A spindle motor's terminal box is screwed down on a flat pad of the motor's iron bracket. This part seals the joint, through which the winding's leads rise into the box.

- Pad: 60 mm along the motor (x), 102 mm across (y). The datum is its centre. The box floor covers all of it.
- Lead hole: 36 mm in both pad and floor, at x = -2, y = 0. The leads must not rub on its metal edges.
- Box feet: five, 12 mm in diameter and 1.6 mm high, at (±18, ±38) and (0, -38). They stand on the pad and set the gap. Their screw holes open into the box, so they need sealing too.
- Clamping: M6 screws through the four corner feet. The floor is 5 mm aluminium and must not bow between them.
- Surroundings: 40 °C air with coolant mist; IP54.
- Quantity: 3,000 a year.

The joint closes to 1.6 mm on metal feet, so I use 2 mm sheet: the feet stop the squeeze at 0.4 mm, or 20%. Nitrile rubber withstands oily coolant, and a flat outline needs only a steel-rule die.

The outline is 58 x 100 mm, about 1 mm inside the pad's edges. Its outer band, at least 4.5 mm wide, runs outside all five feet and so seals their screw holes as well as the lead hole.

A full sheet with only the lead hole and five foot holes would have about 4,200 mm² of rubber pushing the floor up between its screws. Two large windows leave about 2,100 mm², which halves that force. The windows' outer corners fit round the corner feet with 0.5 mm to spare, so they also locate the gasket.

A ring at least 4 mm wide surrounds the lead hole. Its bore is 34 mm, so a 1 mm rubber lip stands inside the metal holes and keeps the leads off the two edges at the joint. It does not guard the holes' far edges: the floor's upper edge is 5 mm above the lip, so a lead that leans more than about 11° (1 mm in 5 mm) rubs on it, and the bracket's inner edge is bare too. A flat gasket can't reach those edges, so the lip alone does not meet the brief. I therefore ask the winding's designer for a silicone-coated glass-fibre sleeve on each of the three leads, from the coils to 15 mm above the floor: 9 mm in bore, 0.5 mm in wall and about 70 mm long. It goes on before the lug is crimped, and its lower end is laced to the coils so that it can't slide. The sleeves are 10 mm across, so side by side they take 30 mm and pass the 34 mm bore. The model still lacks these sleeves, and the motor must not be built without them.

The part in CadQuery (millimetres):

```python
"""Box gasket."""

from math import hypot
import cadquery as cq

STATOR_AT, STATOR_L = 68, 185
REAR_AT, REAR_L = STATOR_AT + STATOR_L, 60
TOP_PAD_W, LEAD_HOLE_D, LEAD_HOLE_Z = 104, 36, 28
PAD_HOLES = [*((x, z) for x in (-38, 38) for z in (12, 48)), (-38, 30)]  # four for the box, and one for the supply's earth screw
BOX_AT = 330.5
GASKET_T = 2
FOOT_D = 12
PAD_X = REAR_AT + REAR_L / 2 - BOX_AT
FEET = [(REAR_AT + z - BOX_AT, x) for x, z in PAD_HOLES]
LEAD_X = REAR_AT + LEAD_HOLE_Z - BOX_AT
BOX_GASKET = (REAR_L - 2, TOP_PAD_W - 4, 4)
BOX_GASKET_HOLE, BOX_GASKET_HOLE_X, BOX_GASKET_RING = LEAD_HOLE_D - 2, LEAD_X - PAD_X, 4  # its lip keeps the leads off the metal's edges at the joint


def box_gasket_window(side):
    """Corners (x, y, radius) round the box's feet. It leaves narrow bands, which the floor squeezes without bowing"""
    foot, r, x = (FOOT_D + 1) / 2, BOX_GASKET_HOLE / 2 + BOX_GASKET_RING, BOX_GASKET_HOLE_X
    a, b, apex = max(FEET)[0] - PAD_X + foot, max(FEET)[1] + foot, hypot(r, r)
    return [(-a, side * b, foot), (-a, side * (apex - a - x), 1), (x, side * apex, r), (a, side * (apex - a + x), 1), (a, side * b, foot)]


length, width, corner_r = BOX_GASKET
part = (
    cq.Workplane("XY")
    .box(length, width, GASKET_T, centered=(True, True, False))
    .edges("|Z")
    .fillet(corner_r)
    .moveTo(BOX_GASKET_HOLE_X, 0)
    .circle(BOX_GASKET_HOLE / 2)
    .cutBlind(GASKET_T)
)
for corners in map(box_gasket_window, (-1, 1)):
    part = part.polyline([corner[:2] for corner in corners]).close().cutBlind(GASKET_T)
    for x, y, radius in corners:
        part = part.edges(cq.selectors.NearestToPointSelector((x, y, GASKET_T / 2))).fillet(radius)

result = part
```
